Tyre for the corner wheels of a 20 kg pipe inspection crawler that works in sewage and grit.

Requirements, with distances measured outward from the crawler's centre plane:

- It sits on an aluminium rim, a plain cylinder of 100 mm diameter from 83.2 to 124.8 mm. Nothing may stand beyond the rim's edges.
- The axle runs 76 mm above a flat floor.
- It must grip on flat floors and in round pipes from DN300 upward, wet and slimy.
- Load: 50 N at rest, 200 N if the crawler lands on one wheel; drive torque up to 15 N m.
- It must not creep on the rim.
- 800 a year, from a single mould.

The axle height makes the tyre 152 mm in diameter. Natural rubber is moulded and cured straight onto the primed rim, so there is no bead to creep: 15 N m is 300 N at the rim, spread over 12,500 mm² of bond, or 0.024 MPa. The tyre is 40 mm wide and leaves 0.8 mm of rim bare on each side, where the mould can shut on metal.

In a pipe the wheel stands on a slope. From 104 mm outward the tread therefore falls from 152 to 143 mm in diameter, a taper of about 14 degrees. It lies flush in a pipe of about DN900; in smaller ones the outer edge carries, on a flat floor the cylindrical band.

Twenty-four cross lugs stand 6 mm high on the cylindrical band and run down with the taper to 5.4 mm at its outer end. They are about 9 mm wide at the crest and thicker at the foot, with gaps about 10 mm wide at the top so that mud can leave. Under the grooves of the band 20 mm of rubber remains.

DN300 sets the groove floor. The wall there slopes about 56 degrees at the tyre's edge and meets the outermost corner first, which is 137 mm in diameter; a groove floor level at 140 mm would lie 1.5 mm too high to cut it, and the tyre would stand on a smooth ring in the slime. The groove floor therefore falls from 140 mm in diameter at 104 mm out to 131 mm at the outer edge: that gives lugs 3 mm high at the corner and leaves 15.5 mm of rubber under them.

The model, in CadQuery:

```python
"""Large tyre. z runs outward from its middle, which lies 104 mm from the crawler's centre plane."""

import cadquery as cq

LARGE = dict(inner=84, outer=124, rim=100, lugs=24, lug=(11, 9),
             tread=[(137, 84), (152, 89), (152, 104), (143, 121.5), (137, 124)], root=[(140, 80), (140, 104), (129.2, 128)])  # the root falls to 131 at the outer edge, so that the lugs reach the corner that carries in DN300


def half_section(*points):
    """Half the section of a round piece about Z, from corners (diameter, z)."""
    return cq.Workplane("XZ").polyline([(d / 2, z) for d, z in points]).close()


def wheel_middle(wheel):
    return (wheel["inner"] + wheel["outer"]) / 2


wheel = LARGE

half, middle = (wheel["outer"] - wheel["inner"]) / 2, wheel_middle(wheel)
tread, root = ([(d, z - middle) for d, z in wheel[line]] for line in ("tread", "root"))
outside = max(d for d, _ in tread)
(foot, crest), low = wheel["lug"], root[-1][0] / 2 - 2

lug = (
    cq.Workplane("XY", origin=(0, 0, root[0][1]))
    .polyline([(low, -foot / 2), (outside / 2 + 2, -crest / 2), (outside / 2 + 2, crest / 2), (low, foot / 2)])
    .close()
    .extrude(root[-1][1] - root[0][1])
)
lugs = cq.Workplane("XY").polarArray(0, 0, 360, wheel["lugs"]).eachpoint(lambda loc: lug.val().moved(loc))
grooves = (
    half_section(*root, (outside + 2, root[-1][1]), (outside + 2, root[0][1]))
    .revolve(360, (0, 0, 0), (0, 1, 0))
    .cut(lugs)
)

part = (
    half_section((wheel["rim"], -half), *tread, (wheel["rim"], half))
    .revolve(360, (0, 0, 0), (0, 1, 0))
    .cut(grooves)
)

result = part
```
